- Joins a welded track frame to the flat side of a crawler's hull. It comes off in the yard from outside.
- Datum: sprocket axis; x toward the idler, z up.
- Hull: M12 threads at x = 218, 366, 498 with z = -82, and at x = 275, 454, 520 with z = 147. Two 12 mm dowels at (210, 25) and (515, 110) line the frame up with the sprocket. Bulkheads stiffen the side from within at x = 226 and 538.
- Frame: upright plates meet the outer face at x = 195, 247, 476 and 520.
- Three rollers of 94 mm, axes at x = 300, 432, 564 and z = -128, are withdrawn toward the hull when the frame is off. So is a bolt with a 26 mm head at (420, 0).
- A ledge overhead at z = 225.
- Load: 23.6 kN upward, 125 mm out from the hull, at worst on the idler's axis at x = 750.
- 120 a year.

The load tries to peel the lower edge off the hull: 23.6 kN x 125 mm over the 229 mm between the bolt rows is 12.9 kN. From the idler it comes in through the uprights at x = 476 and 520, so the lower bolt between them may carry nearly all of it. An M12 of class 8.8 is already good for 48. A flat 10 mm plate of S235, laser-cut and welded to the frame's uprights, leads the pull from them to the bolts.

It has the shape of a U, 357 mm long and 271 high. The open middle lets the bolt at (420, 0) out, and the two arms reach up to the upper row. Three scallops of 98 mm in the lower edge let the 94 mm rollers pass, so a worn roller comes off without cutting the frame.

The bolt holes are 13.5 mm and only clamp. Position comes from the dowels, pressed into 11.98 mm holes. These are reamed after welding, in a jig set from the frame's shaft hole, because the welds would pull holes that were cut earlier.

On the idler the load also turns the plate on the hull, and the bolts hold that by friction. If it slipped, it would turn about x = 295, with the bolts 178 mm from there on average and the load 455. Six bolts of class 10.9, each clamping with 59 kN at a friction of 0.15, hold 6 x 8.9 x 178 / 455 = 21 kN. The dowels take the other 2.7: 4.7 kN on the worse one, or 41 MPa in shear. Class 8.8 would leave them more than twice that, so the bolts must be 10.9 and fully tightened.

CAD program (FreeCAD, mm):

```python
"""Mount plate."""

import math
import FreeCAD as App
import Part
from FreeCAD import Vector

WHEEL_Z = 205
RUN_R = 175
ROLLER_R = 47
ROLLER_X, ROLLER_STEP, ROLLER_Z = 42, 132, WHEEL_Z - RUN_R + ROLLER_R
ROLLER_AXES = [(ROLLER_X + k * ROLLER_STEP, ROLLER_Z) for k in (-1, 0, 1)]
BEAM_Z0 = 137
BOX_X0 = -203
MOUNT_T, MOUNT_X0, MOUNT_X1, MOUNT_Z0, MOUNT_Z1 = 10, BOX_X0, 154, 105, 376
MOUNT_GAP_X0, MOUNT_GAP_X1, MOUNT_GAP_Z = -93, 46, 162
SOCKET_WAY = 28  # room for a socket: the mount bolts are driven from outside, over and under the frame's beams
MOUNT_BOLTS = [*[(x, BEAM_Z0 - SOCKET_WAY / 2) for x in (-172, ROLLER_X - ROLLER_STEP / 2, ROLLER_X + ROLLER_STEP / 2)], *[(x, 352) for x in (-115, 64, 130)]]
DOWELS = [(-180, 230), (125, 315)]
DOWEL_D = 12
CLEAR = {3: 3.4, 5: 5.5, 6: 6.6, 8: 9, 10: 11, 12: 13.5, 14: 15.5}  # clearance holes


def outline(corners, radius):
    """A closed outline through corners, with all of them rounded."""
    points = [Vector(x, y, -MOUNT_T / 2) for x, y in corners]
    arcs = []
    for i, corner in enumerate(points):
        before = (points[i - 1] - corner).normalize()
        after = (points[(i + 1) % len(points)] - corner).normalize()
        half = before.getAngle(after) / 2
        setback = radius / math.tan(half)
        middle = (before + after).normalize() * (radius / math.sin(half) - radius)
        arcs.append((corner + before * setback, corner + middle, corner + after * setback))
    edges = []
    for i, (start, middle, end) in enumerate(arcs):
        edges.append(Part.Arc(start, middle, end).toShape())
        edges.append(Part.LineSegment(end, arcs[(i + 1) % len(arcs)][0]).toShape())
    return Part.Face(Part.Wire(edges))


def cylinders(points, diameter):
    return [Part.makeCylinder(diameter / 2, MOUNT_T + 2, Vector(x, y, -MOUNT_T / 2 - 1)) for x, y in points]


DOWEL_SEAT_D = DOWEL_D - 0.02


def make_mount_plate():
    """Bolts the track frame to the hull, and bears on both bulkheads. A guide bolt and the inner rollers pass its gap and its scallops.
    Drawn flat, with y up: the sprocket's axis, the brief's datum, lies at (-390, 205)."""
    plate = outline([(MOUNT_X0, MOUNT_Z0), (MOUNT_X1, MOUNT_Z0), (MOUNT_X1, MOUNT_Z1), (MOUNT_GAP_X1, MOUNT_Z1), (MOUNT_GAP_X1, MOUNT_GAP_Z),
                     (MOUNT_GAP_X0, MOUNT_GAP_Z), (MOUNT_GAP_X0, MOUNT_Z1), (MOUNT_X0, MOUNT_Z1)], 6).extrude(Vector(0, 0, MOUNT_T))
    return plate.cut([*cylinders(ROLLER_AXES, 2 * ROLLER_R + 4),
                      *cylinders(MOUNT_BOLTS, CLEAR[12]),
                      *cylinders(DOWELS, DOWEL_SEAT_D)])


result = make_mount_plate()
Part.show(result)
```
